- Two of these join a glazing head's flange to the upright pivot on which the head swings sideways, and stop the swing just past 90° each way.
- Datum: the pivot axis, x toward the flange.
- Both are fixed to a steel pivot boss 50 mm in diameter, mid-planes 68 mm apart, and to the flange's back at x = 103.
- A 70 x 10 mm spindle head with an 8 mm fillet weld sits in the middle of the flange's back.
- The fixed carrier has a web 56 mm wide, its face at x = -104, with 4 mm weld fillets.
- A fixed 16 mm index pin, 70 mm behind the axis, locks the swing at 0° and 90° each way.
- Load: a 600 kg pane, 245 mm from the axis.
- 400 a year.

The pane's moment is 5.9 kN x 0.245 m = 1.44 kN m, which the pair takes as 21 kN in each plate. Across the pivot, 107 mm of steel remains beside the holes. At 12 mm thick that is 17 MPa, so the locks and stops decide the shape.

The body is a disc of 95 mm radius. That leaves 17 mm of steel outside the 16.5 mm lock holes, which sit at 70 mm in three quarters, and it passes the carrier's web with 9 mm to spare.

On each side a flat nose stands out beyond the disc and lands on the web at 92°, two degrees past the lock hole. Its face starts 18 mm off the web's middle, and 10 mm of it bears on the web. That leaves the nose's inner corner 0.7 mm off the web at 90°, so a web welded 0.5 mm too near still lets the index pin into its hole, with 0.2 mm to spare. A stop at 91° with a face from 12 mm would leave only 0.2 mm: the same web would end the swing at 89°, the pin would miss its hole, and the noses would have to be filed to fit.

Toward the flange the plate is 190 mm wide for the weld. A notch 76 mm wide and 14 mm deep clears the spindle's head and its weld.

All of this is one laser-cut outline in S355, tumbled and welded. The plate is symmetrical, so both positions use it.

The part in build123d (millimetres):

```python
"""Turn lug. A nose on each side meets the carrier's web at the end of the side turn; the notch clears the spindle's head and weld."""

import math
from build123d import *

TURN_RANGE = 92  # each way: two degrees past the lock holes, so that the pin still goes in with a web welded 0.5 too near
CHEEK_T = 12
BOSS_D = 50
WEB_X = 74
TURN_X = 190
TURN_LOCK_R = 70
LUG_R = 95
LUG_NOSE, SPINDLE_HEAD_D, SPINDLE_HEAD_T = (18, 34), 70, 10  # the stop face, from and to, off the middle of the carrier's web
FLANGE_X = 293
LOCK_HOLE = 16.5


def polar(r, angle, centre=(0, 0)):
    return centre[0] + r * math.cos(math.radians(angle)), centre[1] + r * math.sin(math.radians(angle))


def turned(p, angle, centre=(0, 0)):
    return polar(math.hypot(*p), bearing((0, 0), p) + angle, centre)


def bearing(a, b):
    return math.degrees(math.atan2(b[1] - a[1], b[0] - a[0]))


def outline(*corners):
    """A polygon; a third number rounds that corner."""
    with BuildSketch(mode=Mode.PRIVATE) as sketch:
        area = sum(a[0] * b[1] - a[1] * b[0] for a, b in zip(corners, corners[1:] + corners[:1]))
        Polygon(*[c[:2] for c in corners[::1 if area > 0 else -1]], align=None)
        for c in corners:
            if len(c) > 2:
                fillet(sketch.vertices().sort_by_distance((c[0], c[1], 0))[0], c[2])
    return sketch.sketch


def both_sides(*corners):
    """The corners, and their mirror images about the x axis."""
    return *corners, *[(c[0], -c[1], *c[2:]) for c in reversed(corners)]


def holes(d, *at):
    """Through holes along z."""
    with Locations(*at):
        Cylinder(d / 2, 2000, mode=Mode.SUBTRACT)


WELD_PLAY = 0.3  # of a tube or bar in the cut hole that it is welded into

front, notch = FLANGE_X - TURN_X, SPINDLE_HEAD_D / 2 + 3
first, last = [turned((TURN_X - WEB_X - CHEEK_T, -across), 180 - TURN_RANGE) for across in LUG_NOSE]
with BuildPart() as p:
    with BuildSketch():
        Circle(LUG_R)
        add(outline(*both_sides((0, LUG_R), first, last, (last[0] + 12, LUG_R), (front, LUG_R), (front, notch), (front - SPINDLE_HEAD_T - 4, notch, 4))))
        with Locations((front - SPINDLE_HEAD_T - 4, 0)):
            Rectangle(20, 2 * notch - 8, align=(Align.MIN, Align.CENTER), mode=Mode.SUBTRACT)
    extrude(amount=CHEEK_T)
    holes(BOSS_D + WELD_PLAY, (0, 0))
    holes(LOCK_HOLE, *[polar(TURN_LOCK_R, a) for a in (90, 180, 270)])

result = p.part
```
